Two stages of a toy's reduction train use the same part. Each takes power from a small pinion and passes it on to a large gear, on parallel rods 9 mm apart. Datum: the end of the part on its output side, along the rod.

- Ratio 10:26 at each mesh, module 0.5, 20°, profile shift +0.25 on pinions and -0.25 on gears.
- It runs loose on a fixed steel rod of 1.5 mm. In one place it has a space 6.8 mm long; in the other it shares its rod, and 0.4 mm of end play, with a neighbour.
- The driving pinion covers 4 to 7 mm in one place and 2.6 to 7.6 mm in the other.
- The driven gear lies at 2.4 to 3.9 mm in one place and at -0.9 to 1.7 mm in the other.
- At most 900 rpm, and 2.7 N on the output teeth. No grease.
- 100,000 a year, two in each toy.

Both places have to be served by one shape, so I lay the two on top of each other. The large gear fits where both driving pinions reach, from 5 to 6.5 mm. The 10-tooth pinion fills the rest, from 0 to 5 mm, and meets either driven gear. In the closer case 1.1 mm remains between the two large gears.

Acetal runs dry on steel and moulds to fine teeth. The worst tooth carries 2.7 N over 1.7 mm of width: 2.7 / (1.7 · 0.5 · 0.3) = 11 MPa, which is low for acetal.

The bore is 1.65 mm, 0.15 mm over the rod, with a small chamfer at the pinion end to help a child thread it on. A length of 6.5 mm leaves 0.3 mm of end play where it has the rod to itself. The pinion has no draft, so its mesh is the same along its length.

CAD program (CadQuery, mm):

```python
"""Double gear."""

from math import acos, cos, degrees, pi, radians, sin, tan
import cadquery as cq

SIDES = (-1, 1)
MODULE, PRESSURE, SHIFT, BACKLASH = 0.5, 20, 0.25, 0.1
PINION = 10
GEAR = 26
GEAR_BORE = 1.65
GEAR_FACE = 1.5
FIRST_X = (-5, 1.5)


def polar(r, angle):
    return r * cos(radians(angle)), r * sin(radians(angle))


def teeth(count, shift, start=0):
    pitch_r, angle = MODULE * count / 2, radians(PRESSURE)
    base_r, root_r, tip_r = pitch_r * cos(angle), pitch_r - MODULE * (1.25 - shift), pitch_r + MODULE * min(1 + shift, 1.1)
    half = (MODULE * (pi / 2 + 2 * shift * tan(angle)) - BACKLASH / 2) / (2 * pitch_r) + tan(angle) - angle
    foot = max(base_r, root_r)
    flank = [(r, degrees(half - tan(acos(base_r / r)) + acos(base_r / r))) for r in (foot, (foot + tip_r) / 2, tip_r)]
    outline = cq.Workplane("XY", origin=(0, 0, start)).moveTo(*polar(foot, -flank[0][1]))
    for k in range(count):
        up, down = ([polar(r, 360 * k / count + way * a) for r, a in flank] for way in SIDES)
        outline = outline.threePointArc(up[1], up[2]).lineTo(*down[2]).threePointArc(down[1], down[0])
        turns = 360 * k / count + flank[0][1], 360 * (k + 1) / count - flank[0][1]
        if root_r < foot:
            for a in turns:
                outline = outline.lineTo(*polar(root_r, a))
        if k < count - 1:
            outline = outline.lineTo(*polar(foot, turns[1]))
    return outline.close()


def bore(end, size=0.2):
    """A bore from the ground up, with a chamfered mouth."""
    r = GEAR_BORE / 2
    return (
        cq.Workplane("XZ")
        .polyline([(0, 0), (r + size, 0), (r, size), (r, end), (0, end)])
        .close()
        .revolve(360, (0, 0, 0), (0, 1, 0))
    )


length = FIRST_X[1] - FIRST_X[0]
result = (
    teeth(PINION, SHIFT)
    .extrude(length - GEAR_FACE)
    .union(teeth(GEAR, -SHIFT, length - GEAR_FACE).extrude(GEAR_FACE))
    .cut(bore(length))
)
```
